A locking clamp holds two steel pieces edge to edge while they are tacked. This part is its stationary jaw, and it must press on both pieces while the torch works between them.

Datum is the middle of the root: y toward the tips, x away from the work.

- The handle's nose, 11.35 mm wide, backs the jaw at x = 2.5 up to y = 15.5.
- A 6 mm thick support stands on the centre line. It fills the space below y = 2 and bears on the work side, at x = -2.5, up to y = 17.5. Both are welded on.
- At zero gap the other jaw's pads lie flat at x = -25, from y = 53 to 64. They are 20 mm wide, on centres 44 mm apart.
- Load is 1,000 N toward +x, possibly all on one side.
- A 20 mm upstanding flange must fit beneath, and a strip 20 mm wide and 30 mm long must stay open to the torch.

Overall width is limited to 75 mm. Spatter and scale are normal. Make 50,000 a year.

Two contact points with an open seam between them make a U. Cut from one 5 mm plate, it keeps both prongs level without a joint. The prongs are 20 mm wide to match the pads and stand 24 mm apart, 64 mm overall.

The tips turn 90° toward the work and end at x = -25, centred at y = 58.5 on the opposing pads. This leaves 22.5 mm under the plate for the flange. The bend has a 4 mm inside radius.

The root is a half ring, so the load flows round without a sharp inner corner. With 500 N a prong, the root is twisted beside its weld to 500 × 48.5 / (0.28 × 20 × 5²) ≈ 173 MPa of shear; with everything on one prong it is about 346 MPa. That calls for a hardened steel, yet one that can be welded first, so I use 16MnCr5 and case-harden it after welding.

A notch 6.2 mm wide and 2 mm deep drops over the support and centres the fork in the weld jig. The long edges are rounded to 1.2 mm.

The model, in CadQuery:

```python
"""Fixed fork, from the middle of its root: x toward the tips (the brief's y), z away from the work (the brief's x)."""

import cadquery as cq

PLATE = 6  # thickness of the support
FORK_W, PRONG_W, FORK_T, FORK_EDGE, TIP_EDGE = 64, 20, 5, 1.2, 0.7
FORK_R = FORK_W / 2
NOTCH, NOTCH_PLAY = 2, 0.2  # the notch in the fork's back centres it on the support
LEG_AT, LEG_REACH, LEG_BEND = 58.5, 25, 6.5
seat = PLATE

middle = FORK_R - PRONG_W / 2
section = cq.Sketch().rect(PRONG_W, FORK_T).vertices().fillet(FORK_EDGE)
path = (
    cq.Workplane("XZ", origin=(0, middle, 0))
    .moveTo(FORK_R, 0)
    .lineTo(LEG_AT - LEG_BEND, 0)
    .tangentArcPoint((LEG_AT, -LEG_BEND), relative=False)
    .lineTo(LEG_AT, -LEG_REACH)
)
prong = (
    cq.Workplane("YZ", origin=(FORK_R, middle, 0))
    .placeSketch(section)
    .sweep(path)
    .faces("<Z")
    .edges()
    .fillet(TIP_EDGE)
)
back = (
    cq.Workplane("YZ", origin=(FORK_R, middle, 0))
    .placeSketch(section)
    .revolve(90, (-middle, 0, 0), (-middle, 1, 0))
)

jaw = (
    prong.union(back)
    .mirror("XZ", union=True)
    .cut(cq.Workplane("XY").box(2 * NOTCH, seat + NOTCH_PLAY, FORK_T + 1))
    .edges("|Y")
    .edges("<X")
    .chamfer(0.5)
)

result = jaw
```
